Two steel studs under a drone's belly take the catapult's push: together 7.5 kN forward and 6 kN upward. They stand 22 mm either side of the middle plane, and their 16 mm shanks rise through the belly skin into a hardwood keel board, 100 mm wide here. The studs' flanges bear on an ash shoe, 90 mm wide, which is glued under the skin. Between the skin's inner face and the board's underside there is a gap, about 21 mm high in the middle and 15 mm at the board's edges, which has to be packed solid. A plywood frame's rear face stands 18 mm ahead of the studs' centres and can be glued to; the keel board ends 37 mm behind them. Yearly need: three.

Without packing, the upward load would push the thin skin into the gap. I fill it with an ash block, routed to the belly's curve and then drilled for the studs.

It is 100 mm wide, like the board above, and 36 mm long, so that the studs stand in its middle with 9.9 mm of wood ahead of and behind each 16.2 mm hole. Its front face is glued to the frame, its top to the board and its underside to the skin.

The upward 6 kN comes through the shoe and spreads over 90 × 36 mm less the two holes, about 2,800 mm², which gives 2.1 MPa. If the block took all the forward push, each shank would press on it with 3,750 / (16 × 20) = 12 MPa, since the block is 20 mm high at the studs. Ash bears about 50 MPa along the grain but only about 8 MPa across it, so the block's grain must run fore and aft. Then it bears both; a softwood would have much less in hand across the grain.

The model, in FreeCAD:

```python
"""Spool block. Fills the room between skin and keel board round the two studs, which are called the rear spools here.

x runs across from the middle plane, y up, and z forward from the block's rear face, 18 behind the studs' centres.
The keel board's underside is at y = 352.
"""

import math
import FreeCAD as App
import Part
from FreeCAD import Vector

BOND = 0.15  # glue line
DRAFT = 2  # of the formed shells, at their rims
HULL_WALL = 2
HULL = (
    (10, 451, 10, 463, 6, 0.5, 2, 2),
    (14, 443, 14, 474, 16, 0.46, 2, 2),
    (26, 433, 26, 495, 30, 0.41, 2.05, 2),
    (52, 421, 52, 526, 47, 0.38, 2.1, 2.05),
    (102, 406, 102, 570, 67, 0.37, 2.25, 2.1),
    (182, 389, 182, 622, 87, 0.38, 2.45, 2.2),
    (300, 371, 300, 682, 106, 0.39, 2.7, 2.35),
    (450, 354, 450, 739, 119, 0.41, 2.9, 2.55),
    (610, 341, 610, 784, 125, 0.425, 3.1, 2.8),
    (720, 334, 720, 807, 127, 0.433, 3.2, 2.95),
    (790, 331, 790, 819, 127, 0.435, 3.2, 3.1),
    (860, 329, 895, 832, 127, 0.433, 3.2, 3.35),
    (930, 328, 1040, 840, 127, 0.42, 3.2, 3.6),
    (985, 328, 1195, 836, 126, 0.39, 3.1, 3.4),
    (1030, 328, 1290, 795, 125, 0.35, 3, 2.6),
    (1065, 328, 1290, 718, 123, 0.34, 2.9, 2.2),
    (1105, 328, 1275, 632, 120, 0.36, 2.8, 2.05),
    (1160, 328, 1285, 558, 113, 0.41, 2.6, 2),
    (1250, 329, 1345, 514, 103, 0.46, 2.4, 2),
    (1420, 333, 1470, 497, 91, 0.5, 2.2, 2),
    (1700, 341, 1700, 491, 79, 0.5, 2.1, 2),
    (2070, 352, 2070, 484, 66, 0.5, 2, 2),
    (2430, 361, 2430, 476, 55, 0.5, 2, 2),
    (2680, 367, 2680, 470, 48, 0.5, 2, 2),
    (2800, 372, 2800, 467, 43, 0.5, 2, 2),
    (2875, 382, 2875, 462, 36, 0.5, 2, 2),
    (2920, 397, 2920, 452, 25, 0.5, 2, 2),
    (2940, 411, 2940, 439, 13, 0.5, 2, 2),
    (2945, 419, 2945, 431, 6, 0.5, 2, 2),
)
POD_ROWS = (9, 28)
SPOOLS = [(side * x, y) for x, y in ((42, 845), (22, 1198)) for side in (1, -1)]
SPOOL = (32, 14, 16, 20)
REAR_FRAME = (1180, 12)
SPOOL_BLOCK = (REAR_FRAME[0] + 36, 36)
KEEL_Z = 352
KEEL_NECK = 50


def eased(rows, first, last, between=4):
    """Rows on curves that pass through the given ones and never overshoot them."""
    steps = [math.hypot((b[0] - a[0] + b[2] - a[2]) / 2, max(abs(b[k] - a[k]) for k in (1, 3, 4))) for a, b in zip(rows, rows[1:])]
    rates = [[(v - u) / h for u, v in zip(a, b)] for a, b, h in zip(rows, rows[1:], steps)]
    slopes = [rates[0], *([2 * p * q / (p + q) if p * q > 0 else 0 for p, q in zip(a, b)] for a, b in zip(rates, rates[1:])), rates[-1]]
    out = []
    for k in range(first, last):
        for t in (i / between for i in range(between)):
            out.append([(1 + 2 * t) * (1 - t) ** 2 * a + t * (1 - t) ** 2 * steps[k] * p + t * t * (3 - 2 * t) * b + t * t * (t - 1) * steps[k] * q
                        for a, b, p, q in zip(rows[k], rows[k + 1], slopes[k], slopes[k + 1])])
    return [*out, list(rows[last])]


def arch(row, count=24):
    """Points at even steps round half a section, from keel to crest; both ends lie 1 past the middle plane."""
    y0, z0, y1, z1, half, widest, below, above = row
    length, fine = math.hypot(y1 - y0, z1 - z0), []
    for k in range(-150, 151):
        c, s, n = math.cos(k * math.pi / 300), math.sin(k * math.pi / 300), above if k > 0 else below
        r = (abs(c) ** n + abs(s) ** n) ** (-1 / n)
        fine.append(((half + 1) * r * c - 1, widest + r * s * ((1 - widest if k > 0 else widest) - math.tan(math.radians(DRAFT)) * half * r * c / length)))
    run = [0]
    for a, b in zip(fine, fine[1:]):
        run.append(run[-1] + math.hypot(b[0] - a[0], (b[1] - a[1]) * length))
    points = []
    for s in (run[-1] * k / count for k in range(count + 1)):
        i = next((i for i, reached in enumerate(run) if reached > s), len(run) - 1)
        x, t = (a + (b - a) * (s - run[i - 1]) / (run[i] - run[i - 1]) for a, b in zip(fine[i - 1], fine[i]))
        points.append(Vector(x, y0 + (y1 - y0) * t, z0 + (z1 - z0) * t))
    return points


def spline(points, start, end):
    """A cubic spline through points at whole parameters, with the given derivatives at its ends."""
    last = len(points) - 1
    pivots = [2.0] + [4.0] * (last - 1) + [2.0]
    bends = [points[1] - points[0] - start,
             *(a - b * 2 + c for a, b, c in zip(points, points[1:], points[2:])),
             end - points[-1] + points[-2]]
    for k in range(1, last + 1):
        bends[k] = bends[k] - bends[k - 1] * (1 / pivots[k - 1])
        pivots[k] -= 1 / pivots[k - 1]
    bends[last] = bends[last] * (1 / pivots[last])
    for k in range(last - 1, -1, -1):
        bends[k] = (bends[k] - bends[k + 1]) * (1 / pivots[k])
    poles = [points[0], points[0] + start * (1 / 3),
             *(p - bend for p, bend in zip(points[1:-1], bends[1:-1])),
             points[-1] - end * (1 / 3), points[-1]]
    curve = Part.BSplineCurve()
    curve.buildFromPolesMultsKnots(poles, [4] + [1] * (last - 1) + [4], [float(k) for k in range(last + 1)], False, 3)
    return curve.toShape()


def rate(points, k):
    """The direction of a row of points at its k-th."""
    if k in (0, len(points) - 1):
        a, b, c = points[:3] if k == 0 else points[:-4:-1]
        return (b * 4 - a * 3 - c) * (0.5 if k == 0 else -0.5)
    return (points[k + 1] - points[k - 1]) * 0.5


def lines(rows, first, last):
    """The lofting lines of a body: each section's points with their outward normals."""
    grid = [arch(row) for row in eased(rows, first, last)]
    stringers = list(zip(*grid))
    return [[(p, rate(stringers[j], i).cross(rate(ring, j)).normalize()) for j, p in enumerate(ring)] for i, ring in enumerate(grid)]


def half_body(rows, span, inset=0.0, skirt=7):
    """The solid on the +x side of the middle plane, inset from the outer skin, with a skirt past that plane."""
    rings, wires = lines(rows, *span), []
    for i, ring in enumerate(rings):
        points = [p - n * inset for p, n in ring]
        if i in (0, len(rings) - 1):
            points = [Vector(p.x, points[len(points) // 2].y, p.z) for p in points]
        step = sum((b - a).Length for a, b in zip(points, points[1:])) / (len(points) - 1)
        lean = (ring[-1][0] - ring[0][0]).normalize() * math.tan(math.radians(DRAFT))
        curve = spline(points, (lean + Vector(1, 0, 0)) * step, (lean - Vector(1, 0, 0)) * step)
        hem = [points[-1], *(Vector(-skirt, p.y, p.z) + lean * (way * skirt) for p, way in ((points[-1], 1), (points[0], -1))), points[0]]
        wires.append(Part.Wire([curve, *Part.makePolygon(hem).Edges]))
    return Part.makeLoft(wires, True, False, False, 8)


def skin_of(solid):
    """The sculpted face of a half body."""
    return max(solid.Faces, key=lambda face: face.Area)


def girth(face, y, count=48):
    """Points (x, z) round a skin's face where the station y cuts it."""
    cut = face.slice(Vector(0, 1, 0), y)[0]
    return [(p.x, p.z) for p in cut.discretize(Number=count + 1)]


INNER_SKIN = skin_of(half_body(HULL, POD_ROWS, HULL_WALL + BOND))


def hull_girth(y, height):
    """The closed outline that a frame has at y, drawn at the given height."""
    points = girth(INNER_SKIN, y)
    side = min(points, points[::-1], key=lambda run: run[0][1])
    side = [(0, side[0][1] + 0.05), *side[1:-1], (0, side[-1][1] - 0.05)]
    edges = []
    for way in (1, -1):
        curve = Part.BSplineCurve()
        curve.interpolate(Points=[Vector(way * x, z, height) for x, z in side[::way]], Parameters=[float(k) for k in range(len(side))])
        edges.append(curve.toShape())
    return Part.Wire(edges)


def bevelled(y, thickness):
    """A frame's blank, whose edge follows the skin from its rear face to its front face."""
    return Part.makeLoft([hull_girth(y, 0), hull_girth(y - thickness, thickness)], True, True)


def spool_holes(place, spools):
    """From below, right through the block."""
    return [Part.makeCylinder((SPOOL[2] + 0.2) / 2, KEEL_Z + 8 - 300, Vector(x, 300, place[0] - y), Vector(0, 1, 0)) for x, y in spools]


def spool_block_blank():
    keep = Part.makeBox(2 * KEEL_NECK, KEEL_Z - BOND - 300, SPOOL_BLOCK[1], Vector(-KEEL_NECK, 300, 0))
    corners = [e for e in keep.Edges if e.BoundBox.ZLength > SPOOL_BLOCK[1] / 2]
    return bevelled(*SPOOL_BLOCK).common(keep.makeFillet(1, corners))


blank = spool_block_blank()
holes = spool_holes(SPOOL_BLOCK, SPOOLS[2:])

result = blank.cut(holes)
Part.show(result)
```
